One part, used at each corner of a pool robot, has to turn a cleaning roller. At two corners it takes power from a gear and drives a toothed track; at the other two the track drives it.

x runs outward along the axle from the robot's centre, in mm.
- Axle: fixed steel, 8 across.
- Driving gear: 28 teeth, module 2, 20°, centre 57 away, x = 149.7 to 157.7.
- Track: x = 160.5 to 178.5, 3 thick, with half-round inner teeth 2.1 in radius. 29 teeth go round the wheel at a neutral radius of 35.2. It is stretched on over the outer side and must not walk off there.
- Roller core: end face x = 148.2, bore 44 narrowing slightly inward, five notches 6.4 wide and 9 deep. The wheel carries this end.
- Side plate: face x = 184.5.

Peak tooth force is 176 N, peak torque 5.1 N m. Water is the only lubricant. 80,000 a year.

Acetal makes good gear teeth and runs on steel in water, so gear, track seat and bearing can be one moulding.

The 57 mm centre distance asks for 29 teeth. They run from x = 151 to 159 and share 6.7 mm of face with the driving gear. At peak a tooth bends at 176 / (6.7 x 2 x 0.35) = 38 MPa.

The track seat is 67.4 mm across with 29 grooves. Outside it a 71 mm flange stands 1.8 mm proud: enough to guide the track, low enough to stretch it over.

The bore is narrowest, 8.2 mm, at x = 168 to 171, under the middle of the track, so the track's pull does not tilt the wheel.

Inward, a 43.5 mm spigot carries the roller core and five 6 mm dogs turn it. The dogs bottom in the notches, which keeps the core off the gears. Six ribs stiffen the hollow rim.

The part in CadQuery (millimetres):

```python
"""Track wheel. Drawn along z, which is the brief's x: z = 0 is the robot's centre, and +z points outward along the axle."""

import math
import cadquery as cq

WALL = 2.5
AXLE_D = 8
CORE_D = 48.4
FLANGE_D = 71
CORE_END = 148.2
DOG_L, WHEEL_LAND = 9, (168, 171)  # a wheel's bore is narrowest under the middle of the track
TRACK_X = (160.5, 178.5)
TRACK_T = 3
TRACK_TOOTH = 2.1
WHEEL_GROOVES = 29
TRACK_R = 35.2  # of the track's neutral line on a wheel
MODULE = 2
BACKLASH = 0.4
GEAR_X = (149.7, 157.7)
WHEEL_TEETH = 29
PLATE_X = 184.5
WET_PLAY = 0.3


def polar(r, degrees):
    return r * math.cos(math.radians(degrees)), r * math.sin(math.radians(degrees))


def turned(profile):
    """A profile of (radius, z) revolved about z."""
    return cq.Workplane("XZ").polyline(profile).close().revolve(360, (0, 0, 0), (0, 1, 0))


def around(count, solid, start=0):
    return [solid.rotate((0, 0, 0), (0, 0, 1), start + 360 * k / count) for k in range(count)]


def gear(teeth, z):
    """The outline of an involute spur gear of 20 degrees, with a tooth on +x."""
    pitch = MODULE * teeth / 2
    base, root, tip = pitch * math.cos(math.radians(20)), pitch - 1.25 * MODULE, pitch + MODULE

    def involute(r):
        a = math.acos(min(base / r, 1))
        return math.degrees(math.tan(a) - a)

    def half(r):
        return math.degrees((math.pi * MODULE - BACKLASH) / (4 * pitch)) + involute(pitch) - involute(r)

    radii = [root + (tip - root) * k / 5 for k in range(6)]
    wire = cq.Workplane("XY", origin=(0, 0, z)).moveTo(*polar(root, -half(root)))
    for k in range(teeth):
        mid = 360 * k / teeth
        wire = (
            wire.spline([polar(r, mid - half(r)) for r in radii[1:]], includeCurrent=True)
            .threePointArc(polar(tip, mid), polar(tip, mid + half(tip)))
            .spline([polar(r, mid + half(r)) for r in radii[-2::-1]], includeCurrent=True)
            .threePointArc(polar(root, mid + 180 / teeth), polar(root, mid + 360 / teeth - half(root)))
        )
    return wire.close()


def seat(z, shrink):
    r, groove = TRACK_R - TRACK_T / 2 - shrink, TRACK_TOOTH + 0.3 + shrink
    half, step = math.degrees(groove / r), 360 / WHEEL_GROOVES
    wire = cq.Workplane("XY", origin=(0, 0, z)).moveTo(*polar(r, -half))
    for k in range(WHEEL_GROOVES):
        wire = wire.threePointArc(polar(r + shrink - groove, k * step), polar(r, k * step + half)).threePointArc(
            polar(r, (k + 0.5) * step), polar(r, (k + 1) * step - half)
        )
    return wire.close().val()


web, rim, bore, spigot = GEAR_X[0] + 1.3, TRACK_X[1] + 0.8, (AXLE_D + WET_PLAY) / 2, CORE_D / 2 - 2.45

wheel = gear(WHEEL_TEETH, web).extrude(TRACK_X[0] - 1.5 - web)
wheel = wheel.union(cq.Workplane(obj=cq.Solid.makeLoft([seat(TRACK_X[0] - 1.5, 0.2), seat(rim, 0)], True)))
wheel = wheel.union(cq.Workplane("XY", origin=(0, 0, rim)).circle(FLANGE_D / 2).extrude(2.7))
wheel = wheel.cut(
    turned([(0, web + WALL), (25, web + WALL), (25.2, TRACK_X[0] + 1.5), (28.4, TRACK_X[0] + 1.5), (28.8, 190), (0, 190)])
)

rib = (
    cq.Workplane("XY", origin=(0, 0, web + 1))
    .center((5 + 29.5) / 2, 0)
    .rect(29.5 - 5, 2.2)
    .extrude(rim - web - 1, taper=0.6)
    .intersect(turned([(0, web), (26, web), (26, TRACK_X[0]), (29.5, TRACK_X[0] + 1), (29.5, 190), (0, 190)]))
)
for solid in around(6, rib):
    wheel = wheel.union(solid)

boss_top = PLATE_X - 0.3
boss_foot = 13.2 / 2 + (boss_top - web - 1) * math.tan(math.radians(0.6))
wheel = wheel.union(turned([(0, web + 1), (boss_foot, web + 1), (13.2 / 2, boss_top), (0, boss_top)]))

# the spigot and dogs that carry and turn the roller core; the dogs bottom in its notches, so that the two float 0.5 as one
wheel = wheel.union(
    turned([
        (spigot - 2.4, web + 1),
        (spigot, web + 1),
        (spigot - 0.17, CORE_END - 11),
        (spigot - 0.7, CORE_END - 12),
        (spigot - 2.2, CORE_END - 12),
    ])
)
dog = (
    cq.Workplane(cq.Plane(origin=(0, 0, web + 1), xDir=(1, 0, 0), normal=(0, 0, -1)))
    .center(spigot + 0.8, 0)
    .rect(3.6, 6)
    .extrude(web + 1 - (CORE_END - DOG_L), taper=1)
)
for solid in around(5, dog, 18):
    wheel = wheel.union(solid)

wheel = wheel.cut(
    turned([
        (0, web - 1),
        (bore + 0.14, web - 1),
        *((bore - 0.04, z) for z in WHEEL_LAND),
        (bore + 0.1, PLATE_X),
        (0, PLATE_X),
    ])
)

result = wheel
```
